A toy robot's left arm is a rigid bent tube, 15.2 mm thick, between shoulder and forearm. It is made as two half tubes; this job is the lower one. It should look like metal.

The datum is the centre of the shoulder's ball seat, 24.2 across. The tube leaves it outward, 44° below level. The middle of the forearm's rear face lies 15.5 out, 20 ahead and 24.7 down; from there the forearm's axis points forward, 22° down and 5° inward. Its rear wall is 1.5 thick with a 15.45 hole, and its two halves close over the tube from the sides, on a seam that leans 8° outward at the top. The shoulder's two halves close over the ball from front and back, on an upright seam through its centre. Neither joint may turn: shoulder and forearm will be notched for whatever keys you choose.

The upper half brings three 1.8 pegs: two 9.5 along from the ball's centre, 5.2 to either side, and one 3 short of the forearm, 5.2 aside. A child may push the hand down with 30 N, 82 from the ball. 100,000 a year.

A bent hollow tube can't be drawn off a core in one piece, so the parting has to hold the whole centre line. I lay it through the ball's centre and the forearm's axis. In that plane the line runs 23.9 to a corner, turns 78° on a 12 mm radius, and reaches the forearm's rear face 21.7 beyond the corner.

The half is ABS with a 1.4 wall. Cemented to its partner it has a section modulus of about 190 mm³, so the push gives 30 × 82 / 190 = 13 MPa.

The 24 mm ball is cemented in its seat. A key behind it sets the angle, so the assembler has none to judge. At the wrist, two collars hold the forearm's wall between them with 0.3 of play, and a second key there stops rotation. Both keys also fit half a turn round, so the assembler must see that the hand points forward and is the right way up.

Three holes of 1.9, in small bosses, take the pegs while the cement sets. One coat of silver gives the metal look. Seam and ball stay masked, because cement needs bare ABS.

The part in OpenSCAD (millimetres):

```openscad
// Left tube lower.
//
// About the ball's centre: x runs along the forearm's axis, and z stands square on the parting, toward the upper half.
// The arm's frame, in which shoulder and forearm are placed, has x to the robot's left, y to the back and z up; the ball's
// centre lies there at (60.5, 0, -2.3).

$fn = 96;
eps = 0.01;

WALL = 1.5;
SHOULDER_X = 40.1;
SHOULDER_DIP = 11;
SHOULDER_RISE = 1.7;
BALL_T = 20.8;
BALL_D = 24;
TUBE_D = 15.2;
ELBOW_R = 12;
TUBE_PEG_D = 1.8;
TUBE_BOSS_D = 3.8;
TUBE_PEG_OFFSET = 5.2;
WRIST = [76, -20, -27];
WRIST_YAW = -5;
WRIST_PITCH = 22;
WRIST_ROLL = 8;

function unit(v) = v / norm(v);

// Ball, and the forearm's directions, in the arm's frame.
BALL = [SHOULDER_X + BALL_T * cos(SHOULDER_DIP), 0, SHOULDER_RISE - BALL_T * sin(SHOULDER_DIP)];
ahead = [sin(WRIST_YAW) * cos(WRIST_PITCH), -cos(WRIST_YAW) * cos(WRIST_PITCH), -sin(WRIST_PITCH)];
wrist_up = [
    cos(WRIST_YAW) * sin(WRIST_ROLL) + sin(WRIST_YAW) * sin(WRIST_PITCH) * cos(WRIST_ROLL),
    sin(WRIST_YAW) * sin(WRIST_ROLL) - cos(WRIST_YAW) * sin(WRIST_PITCH) * cos(WRIST_ROLL),
    cos(WRIST_PITCH) * cos(WRIST_ROLL)
];

// The arm tube's parting: through its ball and the forearm's axis, along which its x runs.
plane_z = unit(cross(ahead, WRIST - BALL));
plane_y = cross(plane_z, ahead);

// Elbow and wrist in that plane. The tube leaves its ball along the shoulder's seam.
wrist = [(WRIST - BALL) * ahead, (WRIST - BALL) * plane_y];
elbow = [-wrist.y * plane_y.y / ahead.y, wrist.y];
way = unit(elbow);
turn = atan2(way.y, way.x);

// Two where the tube leaves its ball, and one at the wrist.
across = [way.y, -way.x] * TUBE_PEG_OFFSET;
tube_pegs = [way * 9.5 + across, way * 9.5 - across, wrist + [-3, TUBE_PEG_OFFSET]];

collars = [
    [[5, -5], [9, -4.9, 0.8], [9.2, -3], [10.3, -2.8, 0.8], [10.4, -0.15], [5, -0.05]],
    [[5, WALL + 0.15], [10.2, WALL + 0.25], [10.2, WALL + 1.5], [5, WALL + 1.6]]
];

function xy(c) = [c[0], c[1]];

// The points of an arc that rounds corner p, between its neighbours before and after.
function arc(before, p, after, radius, steps = 16) =
    let (
        a = unit(before - p),
        b = unit(after - p),
        half = acos(a * b) / 2,
        centre = p + unit(a + b) * radius / sin(half),
        from = p + a * radius / tan(half) - centre,
        to = p + b * radius / tan(half) - centre,
        first = atan2(from.y, from.x),
        sweep = (atan2(to.y, to.x) - first + 540) % 360 - 180
    )
    [for (i = [0:steps]) centre + radius * [cos(first + sweep * i / steps), sin(first + sweep * i / steps)]];

// Lines through the corners (r, h) or (r, h, radius), and arcs at the latter.
function edges_round(profile) =
    let (n = len(profile))
    [for (k = [0:n - 1])
        let (c = profile[k])
        for (p = len(c) > 2
            ? arc(xy(profile[(k + n - 1) % n]), xy(c), xy(profile[(k + 1) % n]), c[2])
            : [c]) p];

// A round pin or hole, d across at start, going down to end. It narrows by the draft on its way, or widens if that is negative.
module rod(at, d, start, end, draft = 0.5) {
    length = start - end;
    translate([at.x, at.y, end])
        cylinder(h = length, r1 = d / 2 - length * tan(draft), r2 = d / 2);
}

// A key with a corner on each of the partings that it is moulded in or trapped by.
module keyed(between, radius, start, end) {
    translate([0, 0, start])
        linear_extrude(end - start)
            polygon([for (half = [0, 180], a = [0, between / 2, between])
                radius * [cos(a + half), sin(a + half)]]);
}

module ball_key() {
    rotate([0, -90, turn])
        rotate([0, 0, 90])
            keyed(acos(plane_z.y), 4.6, 8, 15);
}

module wrist_key() {
    translate([wrist.x, wrist.y, 0])
        rotate([90, 0, 90])
            keyed(atan2(wrist_up * plane_z, wrist_up * plane_y), 9, -0.5, WALL + 0.8);
}

// Ball, bend and straight end of the arm tube, or of its bore.
module tube_run(grow = 0) {
    r = TUBE_D / 2 + grow;
    cut = ELBOW_R * tan(turn / 2);
    end = elbow + [cut, 0];

    sphere(r = BALL_D / 2 + grow);
    rotate([0, 90, turn])
        cylinder(h = norm(elbow) - cut + eps, r = r);
    translate([end.x, end.y - ELBOW_R, 0])
        rotate([0, 0, 90])
            rotate_extrude(angle = turn)
                translate([ELBOW_R, 0])
                    circle(r);
    translate([end.x - eps, end.y, 0])
        rotate([0, 90, 0])
            cylinder(h = wrist.x - end.x + 2 - 3 * grow + eps, r = r);
}

module tube_room(grow = -1.4) {
    tube_run(grow);
    rotate([0, -90, turn])
        cylinder(h = 17, r = 2.9 + grow / 1.4);
}

module arm_tube() {
    difference() {
        union() {
            tube_run();
            translate([wrist.x, wrist.y, 0])
                rotate([0, 90, 0])
                    for (collar = collars)
                        rotate_extrude()
                            polygon(edges_round(collar));
            ball_key();
            wrist_key();
        }
        difference() {
            tube_room();
            for (at = tube_pegs)
                rod(at, TUBE_BOSS_D, eps, -12, -0.5);
        }
    }
}

difference() {
    intersection() {
        arm_tube();
        translate([-50, -50, -50])
            cube([100, 100, 50]);
    }
    for (at = tube_pegs)
        rod(at, TUBE_PEG_D + 0.1, 0.5, -2);
}
```
